Under the front of a motor, the body's flat underside lies 12 mm higher than at the rear, and a packing piece must fill that step above the front foot. The flat is 126 mm wide across the shaft, and the foot below it is 36 mm wide along the shaft. Two M8 screws pass up through foot and packing into the motor, 53 mm either side of the centre plane. A belt presses down here with up to 3.9 kN, besides the motor's weight. One goes into each motor, 1,500 a year, in workshops with dust and splashing water.

The piece works only in compression, so a plain block laser cut from 12 mm S235 plate does it. The plate's own thickness fills the step and no face is machined. Powder coat keeps off rust.

It is 136 mm long and 36 mm wide, so it covers the motor's flat and matches the foot. Over 126 × 36 mm of contact, 3.9 kN presses with about 1 MPa, which is harmless to any metal above it.

The two holes are 10 mm for M8 screws. The foot and the motor's threads locate the screws, and this loose fit keeps the block from disturbing them. Outside each hole 10 mm of plate remains at the end, and 13 mm to each side.

The model, in FreeCAD:

```python
"""Foot block."""

import FreeCAD as App
import Part
from FreeCAD import Vector

SLOT_AT = 53
FOOT_W = 36
FOOT_T = 12
FOOT_BLOCK_L = 136

FOOT_SCREWS = [(-SLOT_AT, 0), (SLOT_AT, 0)]

spacer = Part.makeBox(FOOT_BLOCK_L, FOOT_W, FOOT_T, Vector(-FOOT_BLOCK_L / 2, -FOOT_W / 2, 0))
corners = [e for e in spacer.Edges if e.BoundBox.ZLength > FOOT_T / 2]
spacer = spacer.makeFillet(1.5, corners)
for x, y in FOOT_SCREWS:
    spacer = spacer.cut(Part.makeCylinder(10 / 2, FOOT_T + 2, Vector(x, y, -1)))

result = spacer
Part.show(result)
```
